Under the weapon of a walking combat robot, a free-running disc on each side rolls on the floor and props up the load. Each disc turns on a post between two plates, and a spacer on each side of it keeps it in the middle.

- From the inner face of one plate: disc from 9 to 12 mm, second plate at 21 mm.
- Post: 6 mm diameter, fixed to both plates.
- Disc: polycarbonate, 60 mm across, 3 mm thick, 6.1 mm bore.
- The disc must turn freely, dry, and stay close to upright.
- Load on one disc: up to 51 N down. When the robot turns, the floor drags the rim sideways with about 25 N.
- Indoor dust.
- Four spacers a year.

The disc rubs on these faces whenever the robot turns, and nobody will oil them. Acetal runs dry against polycarbonate and doesn't scratch it.

Each spacer is 8.9 mm long. Two of them and the disc fill 20.8 of the 21 mm, so the disc has 0.2 mm of play in all. The outside is 9 mm, and 8.4 mm at the chamfered face. Over that width the play lets the disc lean 0.2 / 8.4, which is about 0.7 mm at the rim. The disc's short, loose bore alone would let it lean further.

The 6.1 mm bore slides on the post. The spacer is reamed and parted from rod, then faced, because its length sets the play.

The part in CadQuery (millimetres):

```python
"""Disc spacer."""

import cadquery as cq

LEAD_IN = 0.3
END_PLAY = 0.1
PLATE = 3
BOOM_GAP = 21
POST_D = 6
SPACER_D = 9


def sleeve(d, bore, length):
    return (
        cq.Workplane("XY")
        .circle(d / 2)
        .extrude(length)
        .edges("%CIRCLE")
        .chamfer(LEAD_IN)
        .faces(">Z")
        .workplane()
        .hole(bore)
    )


DISC_BORE = POST_D + 0.1
DISC_SPACER = (SPACER_D, DISC_BORE, (BOOM_GAP - PLATE) / 2 - END_PLAY)

result = sleeve(*DISC_SPACER)
```
